On a slope mower the engine's vertical crankshaft, 25 mm with an 8 mm key, drives a flat blade carrier through a hub. Taking the carrier's top face as datum, a belt pulley on the same shaft ends 39.3 mm above, and the shaft ends 5.5 mm below. The carrier is 9.5 mm thick, with a 38.2 mm centre hole and two M8 bolts from below on a 68 mm pitch. A fixed cover from 25 to 27.3 mm above leaves a 46 mm hole. An M10 bolt in the shaft's end, with a 46 mm washer, clamps hub and pulley. The torque is 14 N m at 3,000 rpm; a lost blade leaves 5.5 kN of side pull. We need 500 a year.

Everything here is round and must run true, so the hub is turned from C45 and then broached for the key.

A 40 mm neck passes the cover's hole with 3 mm all round and reaches up to the pulley, so one bolt clamps both. Below the cover it widens to a flange of 86 x 10 mm, tapped M8 for the carrier's bolts; no nuts are needed above, where nobody can reach.

A 37.9 mm spigot centres the carrier and takes the side pull off the bolts: 5,500 / (37.9 x 9.5) = 15 MPa. It is 10 mm long, just more than the carrier's thickness, so the clamping washer bears on the hub and not on the carrier. The washer still overlaps the carrier's hole and would catch it if both bolts failed.

The torque puts 14 / 0.0125 = 1,120 N on the key, which is little for this steel.

The model, in CadQuery:

```python
"""Cutter hub. Its flange's underside lies on z = 0."""

import cadquery as cq

SIDES = (-1, 1)
PLATE_T = 4.76
HEAVY_T = 9.53
BLADE_PIN_L = PLATE_T + 0.4
CRANK_D = 25
BLADE_Z = -55
BLADE_STEP = 10
CARRIER_Z, HUB_BOLT_R, HUB_SPIGOT = BLADE_Z + BLADE_STEP + BLADE_PIN_L, 34, 38
CARRIER_TOP = CARRIER_Z + HEAVY_T
BELT_Z = 17
PULLEY_W = 16
PULLEY_LOW = BELT_Z - PULLEY_W / 2


def keyway(shaft_d):
    """DIN 6885: the key's width and height, and how far the hub's keyway reaches from the axis."""
    w, h, hub = {17: (5, 5, 2.3), 20: (6, 6, 2.8), 25: (8, 7, 3.3)}[shaft_d]
    return w, h, shaft_d / 2 + hub


def cut_keyway(body, shaft_d, low, high):
    w, h, reach = keyway(shaft_d)
    slot = cq.Workplane("XY", origin=(0, 0, low)).box(reach, w, high - low, centered=(False, True, False))
    return body.cut(slot)


HUB_FLANGE, HUB_NECK_D, HUB_TOP, HUB_SPIGOT_L = (86, 10), 40, PULLEY_LOW - CARRIER_TOP, 10
NECK_FILLET = 2

(d, t), bore, spigot = HUB_FLANGE, CRANK_D / 2, (HUB_SPIGOT - 0.1) / 2
hub = (
    cq.Workplane("XZ")
    .moveTo(bore, -HUB_SPIGOT_L)
    .lineTo(spigot - 0.5, -HUB_SPIGOT_L)
    .lineTo(spigot, 0.5 - HUB_SPIGOT_L)
    .lineTo(spigot, 0)
    .lineTo(d / 2 - 0.5, 0)
    .lineTo(d / 2, 0.5)
    .lineTo(d / 2, t - 0.5)
    .lineTo(d / 2 - 0.5, t)
    .lineTo(HUB_NECK_D / 2 + NECK_FILLET, t)
    .tangentArcPoint((HUB_NECK_D / 2, t + NECK_FILLET), relative=False)
    .lineTo(HUB_NECK_D / 2, HUB_TOP - 1)
    .lineTo(HUB_NECK_D / 2 - 1, HUB_TOP)
    .lineTo(bore + 0.5, HUB_TOP)
    .lineTo(bore, HUB_TOP - 0.5)
    .close()
    .revolve(360, (0, 0, 0), (0, 1, 0))
)
hub = cut_keyway(hub, CRANK_D, -HUB_SPIGOT_L, HUB_TOP)
hub = hub.cut(
    cq.Workplane("XY").pushPoints([(0, s * HUB_BOLT_R) for s in SIDES]).circle(8 / 2).extrude(t)
)

result = hub
```
